We need the coil for a solenoid that throws a transfer switch. It gets rectified 240 V for 20 to 40 ms, through a relay contact rated 8 A, and should pull as hard as that allows. Datum: coil axis and the frame's open end.

The bobbin gives room from 7.8 to 43.3 mm. Its hub is 22 mm in diameter up to 23.5 mm, then widens to 29 mm at 26.5 mm. The flanges are 50 mm across, and 0.5 mm of tape goes over the wire. Slots at 16 mm either side of the axis lead through the 2.2 mm outer flange. The ends are soldered into 1 mm eyes, 16 mm either side, 23 mm forward and 47 mm up. Each switch has two, so 6,000 a year.

The current limit sets the wire. Wound to 47 mm, the coil has about 380 mm² of room in section and stays 1 mm below the flange's rim under its tape. About 2,050 turns of 0.4 mm copper fill 68% of it. At a mean turn of 113 mm that is 232 m and 32 ohms, so it draws 7.5 A. Wire of 0.45 mm in the same room would come to 20 ohms and 12 A, too much for the relay; thinner wire gives fewer ampere-turns.

The coil follows the stepped hub. A single 0.4 mm wire would break easily where it leaves the coil, so both ends are skeined to 0.8 mm. One starts at the hub, the other near the outside. Each runs forward in its slot, sunk below the flange's face, and turns up through its eye.

CAD program (build123d, mm):

```python
"""Winding. Both ends of the wire are skeined, led out through the bobbin's slots, and turned up beyond its rim into the rectifier's lugs."""

from build123d import *

YOKE_L = 56
YOKE_T = 3
CORE_L = 25.5
CORE_Z = YOKE_L - YOKE_T - CORE_L
BOBBIN_FLANGE = 2.2
BOBBIN_HUBS, BOBBIN_STEP = (22, 29), (CORE_Z - 4, CORE_Z - 1)
WINDING_D = 47
WINDING_Z = (7.8, 43.3)
WINDING_R = 0.8
RECTIFIER_Z = WINDING_Z[1] + BOBBIN_FLANGE
LEAD_D = 0.8
LEAD_X = 16
LEAD_END_Y = 23
LEAD_SUNK = 0.9
LEAD_PROUD = 2.5
LEAD_ROOTS = [(LEAD_X, 1), (-LEAD_X, 16)]  # the winding's start, at the hub, and its finish


def discs(d, places=((0, 0),)):
    with BuildSketch() as sketch:
        with Locations(*places):
            Circle(d / 2)
    return sketch.sketch


def outline(*corners):
    """A polygon through (x, y), or (x, y, radius) where the corner is rounded."""
    if sum(a[0] * b[1] - a[1] * b[0] for a, b in zip(corners, corners[1:] + corners[:1])) < 0:
        corners = corners[::-1]
    with BuildSketch() as sketch:
        Polygon(*[corner[:2] for corner in corners], align=None)
        for x, y, radius in (corner for corner in corners if len(corner) == 3):
            fillet(sketch.vertices().sort_by_distance((x, y, 0))[0], radius)
    return sketch.sketch


def turned(*corners, mode=Mode.ADD):
    """Revolves a profile of (radius, z) about the z axis."""
    revolve(Plane.XZ * outline(*corners), Axis.Z, mode=mode)


def winding_bed():
    """The bobbin's hub from flange to flange: it steps up over the core."""
    (low, high), (slim, stout) = WINDING_Z, BOBBIN_HUBS
    return (slim / 2, low, WINDING_R), (slim / 2, BOBBIN_STEP[0]), (stout / 2, BOBBIN_STEP[1]), (stout / 2, high, WINDING_R)


run = RECTIFIER_Z - LEAD_SUNK
with BuildPart() as winding:
    turned(*winding_bed(), *[(WINDING_D / 2, z) for z in WINDING_Z[::-1]])
    for x, y in LEAD_ROOTS:
        with BuildLine() as lead:
            FilletPolyline((x, y, WINDING_Z[1]), (x, y, run), (x, LEAD_END_Y, run), (x, LEAD_END_Y, RECTIFIER_Z + LEAD_PROUD), radius=LEAD_D)
        sweep(Pos(x, y, WINDING_Z[1]) * discs(LEAD_D), lead.wire())

result = winding.part
```
